A robot's forearm hinges on two short stub axles, one from each side, because its cable harness crosses the axis between them. Design the stub. Outward from the arm's middle plane: the harness takes the first 12.5 mm; a closed wall behind the bearing reaches to 16 mm; a taper roller bearing, 35 mm bore, lies from 17 to 35 mm; a lip seal for a 45 mm shaft reaches to 42.5 mm; the arm's ear, bored 45 mm, runs from 45 to 78 mm (the left one is relieved to 46 mm over its outermost 12 mm) and has six M6 tapped holes on a 61 mm circle in its outer face. Shims of 0.2 to 0.8 mm on that face set the bearings' preload, so the stub must slide out again. Fresh grease has to reach the inner end of the bearing from outside. The radial load peaks at 22 kN. Allow for 2,000 a year.

The stub has to hold the bearing stiffly, yet come out for shimming. It is turned from 42CrMo4, and its journal is ground.

A 45 mm body slides through the ear with a few hundredths of play and runs on under the seal's lip. At 35 mm from the middle it steps down to the bearing's 35 mm journal, and the step pushes the inner ring. The tip ends 18 mm out, clear of the harness.

With 22 kN at the bearing's middle, 19 mm from the ear, the body bends with 418 N m, or 47 MPa. The journal sees about the same at its step.

A 76 mm cap, 9 mm thick, takes six M6 in counterbores and clamps the shim. An M6 port in a small outer boss leads into a 5 mm hole, which meets a 12 mm hole drilled from the tip. Grease comes out behind the bearing and works outward to the seal.

The part in build123d (millimetres):

```python
"""Elbow trunnion. z = 0 is the outer face of its boss, 90.5 mm from the arm's middle plane with a 0.5 mm shim; z runs inward to the tip."""

import math
from typing import NamedTuple
from build123d import *

ARM_L = 600
CRANK_L = 210
LINK_Y = -40
STOCK = 3  # on cast faces that are machined
PRINT_L = 25  # cores reach so far out of a casting
PRESS = 0.04  # interference of a bearing ring in a bored seat
PITCH = {3: 0.5, 4: 0.7, 5: 0.8, 6: 1, 8: 1.25, 10: 1.5, 12: 1.75, 16: 2}
CLEAR = {3: 3.4, 4: 4.5, 5: 5.5, 6: 6.6, 8: 9, 10: 11, 12: 13.5, 16: 18}  # ISO 273
U_BUFFER, U_STOP_ANGLE = (40, 25, 8, 12), 66
L_SWITCH_R, L_DOG_ANGLE = 134, 25.5
L_DOG, L_DOG_Y, L_DOG_Z, L_DOG_SCREWS = (58, 20, 3), 78, 123, (33, 49)
OUTPUT_Y = 76  # the reducers' output faces
RV_OUT_D = 124
RV_OUT_CIRCLE = 92
GREASE_RECESS = (66, 2)
GREASE_DUCT_D = 8
FOOT_R, FOOT_Y = 108, 85
HEAD_IN = 45
HEAD_OUT = 78
EYE_R = 34
CENTRING_BORE, EAR_RELIEF = 40, 12  # the left bores of the arm are finished from the right, as far as the bar reaches
TRUNNION_D, TRUNNION_CAP, TRUNNION_BOSS = 45, (76, 9), (36, 3)
CRANK_BEARING = (140, 175, 18)
ELBOW_BEARING = (35, 62, 18)
REAR = (-1, 0, 0)
LEFT = (0, 1, 0)
RIGHT = (0, -1, 0)
UP = (0, 0, 1)
DOWN = (0, 0, -1)


def on(point, normal):
    """The work plane of a face at that point, looking that way."""
    return Plane(point, (0, 1, 0) if normal[0] else (1, 0, 0), normal)


def polar(radius, angle):
    return radius * math.cos(math.radians(angle)), radius * math.sin(math.radians(angle))


def ring(circle, count, start=0):
    return tuple(polar(circle / 2, start + 360 * k / count) for k in range(count))


def grid(across, along):
    return tuple((i * across / 2, j * along / 2) for i, j in ((1, 1), (-1, 1), (-1, -1), (1, -1)))


def corners(width, height, radius, x=0, y=0):
    """The four circles that a rounded rectangle is drawn round."""
    return [(x + u, y + v, radius) for u, v in grid(width - 2 * radius, height - 2 * radius)]


def band(circles, inset=0.0, at=Plane.XY):
    """The sketch that a band takes round circles (x, y, radius), anticlockwise. A negative radius is a hollow."""
    circles = [(Vector(x, y), r - inset) for x, y, r in circles]
    normals = []
    for (a, r), (b, s) in zip(circles, circles[1:] + circles[:1]):
        normals.append((b - a).normalized().rotate(Axis.Z, -math.degrees(math.acos((r - s) / (b - a).length))))
    edges = []
    for k, (centre, r) in enumerate(circles):
        came, goes, (after, s) = normals[k - 1], normals[k], circles[(k + 1) % len(circles)]
        edges += [Edge.make_tangent_arc(centre + came * r, came.rotate(Axis.Z, 90), centre + goes * r), Edge.make_line(centre + goes * r, after + goes * s)]
    return Face(Wire(edges)).moved(at.location)


def prism(circles, at, height, draft=0.0):
    """A band extruded from a plane."""
    with BuildPart() as solid:
        if draft:
            loft([band(circles, 0, at), band(circles, abs(height) * math.tan(math.radians(draft)), at.offset(height))], ruled=True)
        else:
            extrude(band(circles, 0, at), height, dir=at.z_dir)
    return solid.part


def spun(points, at=Plane.XY):
    """A profile of (diameter, height) or (diameter, height, corner radius), revolved about the plane's normal."""
    with BuildPart() as solid:
        with BuildSketch(Plane(at.origin, at.x_dir, -at.y_dir)) as profile:
            Polygon(*[(p[0] / 2, p[1]) for p in points], align=None)
            for d, z, radius in [p for p in points if len(p) == 3]:
                fillet(profile.vertices().sort_by_distance((d / 2, z, 0))[0], radius)
        revolve(axis=Axis(at.origin, at.z_dir))
    return solid.part


def rod(at, d, z0, z1, draft=0.0):
    """A cylinder on the plane's normal, d at z0; with draft it narrows toward z1."""
    return spun([(0, z0), (d, z0), (d - 2 * abs(z1 - z0) * math.tan(math.radians(draft)), z1), (0, z1)], at)


class Turned(NamedTuple):
    """A turned piece from z = 0 up. Outside and inside are steps of (diameter, height at which it ends)."""
    outside: tuple
    inside: tuple = ()
    lead: float = 0.5

    @property
    def length(self):
        return self.outside[-1][1]

    def contour(self, inner=False):
        """Points (diameter, z), with a lead-in chamfer on each corner that stands out."""
        steps, way = ((self.inside or ((0, self.length),)), -1) if inner else (self.outside, 1)
        points, start = [], 0
        for k, (d, end) in enumerate(steps):
            free = [d > 0 and (not 0 <= n < len(steps) or way * (d - steps[n][0]) > 2 * self.lead) for n in (k - 1, k + 1)]
            points += [(d - 2 * way * self.lead, start), (d, start + self.lead)] if free[0] else [(d, start)]
            points += [(d, end - self.lead), (d - 2 * way * self.lead, end)] if free[1] else [(d, end)]
            start = end
        return points

    def bore(self):
        return spun([(0, 0), *self.contour(True), (0, self.length)])

    def solid(self, z=0):
        return spun(self.contour() + self.contour(True)[::-1], Plane.XY.offset(z))


class Seat(NamedTuple):
    """A round face or recess, machined to depth under a plane. Within the diameter "open" there is no floor to cut."""
    at: Plane
    d: float
    depth: float = 0
    open: float = 0
    lead: float = 0
    over: float = STOCK + 1

    def solids(self):
        mouth = [(self.d, -self.lead), (self.d + 2 * self.lead, 0), (self.d, 0)] if self.lead else []
        return spun([(0, -self.depth), (self.d, -self.depth), *mouth, (self.d, self.over), (0, self.over)], self.at).solids()

    def core(self, through=False, out=PRINT_L):
        """The recess as it is cast."""
        return rod(self.at, self.d - 2 * STOCK, -self.depth + (-STOCK - 1 if through else STOCK), out)


class Flat(NamedTuple):
    """An oblong face or pocket, milled to depth under a plane."""
    at: Plane
    width: float
    height: float
    depth: float = 0
    radius: float = 10
    over: float = STOCK + 1
    open: tuple = (0, 0)

    def solids(self):
        return prism(corners(self.width, self.height, self.radius), self.at.offset(-self.depth), self.depth + self.over).solids()

    def core(self):
        """The pocket as it is cast."""
        return prism(corners(self.width - 2 * STOCK, self.height - 2 * STOCK, self.radius - STOCK), self.at.offset(STOCK - self.depth), self.depth + STOCK)


class Holes(NamedTuple):
    """A pattern of holes. kind: "tap" or "clear" for a screw of that size; "drill" or "ream" to that size. sink: a counterbore's diameter and depth."""
    at: Plane
    spots: tuple
    size: float
    depth: float
    kind: str = "tap"
    through: bool = False
    sink: tuple = ()
    fine: float = 0

    @property
    def pitch(self):
        return self.fine or PITCH[self.size]

    @property
    def d(self):
        return CLEAR[self.size] if self.kind == "clear" else self.size

    @property
    def drill(self):
        return round(self.size - self.pitch + 0.001, 1) if self.kind == "tap" else round(self.d - (0.2 if self.d < 13 else 0.5) * (self.kind == "ream"), 1)

    @property
    def full(self):
        """How deep tap or reamer goes."""
        return self.depth + self.through * (2.2 * self.pitch if self.kind == "tap" else 0.5)

    @property
    def drilled(self):
        """How deep the drill's full diameter goes."""
        return self.full + (2 * self.pitch if self.kind == "tap" else self.kind == "ream")

    @property
    def tip(self):
        return self.drilled + 0.3 * self.drill

    def places(self, rise=0):
        return [self.at.location * Pos(x, y, rise) for x, y in self.spots]

    def radial_places(self):
        """The places, each with its x pointing away from the pattern's middle."""
        return [place * Rot(0, 0, math.degrees(math.atan2(y, x))) for place, (x, y) in zip(self.places(), self.spots)]

    def solids(self):
        mouth = [(self.sink[0], -self.sink[1]), (self.sink[0], 1)] if self.sink else []
        steps = [(0, -self.tip), (self.drill, -self.drilled), *([(self.drill, -self.full), (self.d, -self.full)] if self.drill != self.d else [])]
        one = spun([*steps, (self.d, -self.sink[1] if self.sink else 1), *mouth, (0, 1)])
        return [one.solid().moved(place) for place in self.places()]

    def mate(self, thickness, at=None, sink=()):
        """The clearance holes of the piece that is screwed on: a plate on z = 0, unless its face is given."""
        return Holes(at or on((0, 0, thickness), UP), self.spots, self.size, thickness, "clear", True, sink)

    def threads(self):
        return [{"male": False, "d": self.size, "pitch": self.pitch, "from": list(a.position), "to": list(b.position)} for a, b in zip(self.places(), self.places(-self.depth))]


def machine(*features):
    """Takes the features out of the piece that is being built."""
    add([solid for feature in features for solid in feature.solids()], mode=Mode.SUBTRACT, clean=False)


CENTRE = ((0, 0),)
SIDES = {"left": 1, "right": -1}
RV_OUT_SPOTS = ring(RV_OUT_CIRCLE, 6)
ARM_RIGHT, ARM_LEFT = on((0, -FOOT_Y, 0), RIGHT), on((0, FOOT_Y, 0), LEFT)
TRUNNION_SPOTS = ring(61, 6)
EYE_AT_STOP = polar(CRANK_L, U_STOP_ANGLE)
BUFFER_SEATS = [on((EYE_R + U_BUFFER[1] - EYE_AT_STOP[0], LINK_Y, z), REAR) for z in (EYE_AT_STOP[1], ARM_L - EYE_AT_STOP[1])]
L_DOG_SEATS = {name: Plane((polar(L_SWITCH_R, 90 + side * L_DOG_ANGLE)[0], side * L_DOG_Y, L_DOG_Z), (side, 0, 0), (0, side, 0)) for name, side in SIDES.items()}  # each from its dog's edge
L_DOG_SPOTS = tuple((x, 0) for x in L_DOG_SCREWS)
ARM_FLOOR, ARM_DRAIN = on((0, OUTPUT_Y, 0), LEFT), (-20, OUTPUT_Y - 12, -20)


def drain_cuts(at, length, sink):
    """The duct for a shoulder reducer's spent grease, with the seat of its plug."""
    return {"drain port": Holes(at, CENTRE, 10, sink + 10, sink=(14, sink), fine=1), "drain duct": Holes(at, CENTRE, GREASE_DUCT_D, length, "drill")}


def ear_cuts(name, side, relief=0):
    ear = on((0, side * HEAD_OUT, ARM_L), (0, side, 0))
    return {
        f"{name} ear": Seat(ear, TRUNNION_CAP[0] + 4, open=36),
        f"{name} ear bore": Seat(ear.offset(-relief), TRUNNION_D, HEAD_OUT - HEAD_IN + 1 - relief, 36, 0 if relief else 0.5, 1),
        f"{name} ear screws": Holes(ear, TRUNNION_SPOTS, 6, 16),
        f"{name} dog seat": Flat(on((-side * 21, side * L_DOG_Y, L_DOG_Z + 2), (0, side, 0)), 66, L_DOG[1] + 6, radius=6),
        f"{name} dog screws": Holes(L_DOG_SEATS[name], L_DOG_SPOTS, 5, 10, through=True),
    }


ARM_CUTS = {
    "left face": Seat(ARM_LEFT, 2 * FOOT_R + 6, open=110),
    "carrier recess": Seat(ARM_LEFT, RV_OUT_D + 2, FOOT_Y - OUTPUT_Y),
    "grease recess": Seat(ARM_FLOOR, *GREASE_RECESS, over=1),
    "plug bore": Seat(ARM_FLOOR.offset(-GREASE_RECESS[1]), CENTRING_BORE, 23, 0, 0.5, 1),
    "drain hole": Holes(on((ARM_DRAIN[0], OUTPUT_Y, ARM_DRAIN[2]), LEFT), CENTRE, GREASE_DUCT_D - 1, OUTPUT_Y - ARM_DRAIN[1], "drill"),
    **drain_cuts(on((2 - FOOT_R, *ARM_DRAIN[1:]), REAR), FOOT_R + 2 + ARM_DRAIN[0], 4),
    "carrier screws": Holes(ARM_FLOOR, RV_OUT_SPOTS, 12, 24, through=True),
    "right face": Seat(ARM_RIGHT, 2 * FOOT_R + 6, open=160),
    "bearing seat": Seat(ARM_RIGHT, CRANK_BEARING[1] - PRESS, 24, 160, 0.8),
    "left ear relief": Seat(on((0, HEAD_OUT, ARM_L), LEFT), TRUNNION_D + 1, EAR_RELIEF, 36),
    **ear_cuts("left", 1, EAR_RELIEF), **ear_cuts("right", -1),
    **{f"buffer seat {k}": Seat(seat, U_BUFFER[0] + 8, over=over) for k, seat, over in zip((1, 2), BUFFER_SEATS, (23, 8))},
    **{f"buffer stud {k}": Holes(seat, CENTRE, U_BUFFER[2], U_BUFFER[3], through=True) for k, seat in enumerate(BUFFER_SEATS, 1)},
}
TRUNNION_HEAD = TRUNNION_BOSS[1] + TRUNNION_CAP[1]
ELBOW_TRUNNION = Turned((TRUNNION_BOSS, (TRUNNION_CAP[0], TRUNNION_HEAD), (TRUNNION_D - 0.02, 55.5), (ELBOW_BEARING[0] - 0.015, 72.5)), lead=1)  # g6: it slides out of its cone for shimming
TRUNNION_CUTS = {
    "screws": ARM_CUTS["left ear screws"].mate(TRUNNION_CAP[1], on((0, 0, TRUNNION_BOSS[1]), DOWN), (11, 4)),
    "grease port": Holes(on((0, 0, 0), DOWN), CENTRE, 6, 9),
    "grease duct": Holes(on((0, 0, 0), DOWN), CENTRE, 5, 43, "drill"),
    "inner duct": Holes(on((0, 0, ELBOW_TRUNNION.length), UP), CENTRE, 12, 32, "drill"),
}


def rise(z):
    return Pos(0, 0, z)


with BuildPart() as piece:
    add(ELBOW_TRUNNION.solid())
    machine(*TRUNNION_CUTS.values())

result = piece.part
```
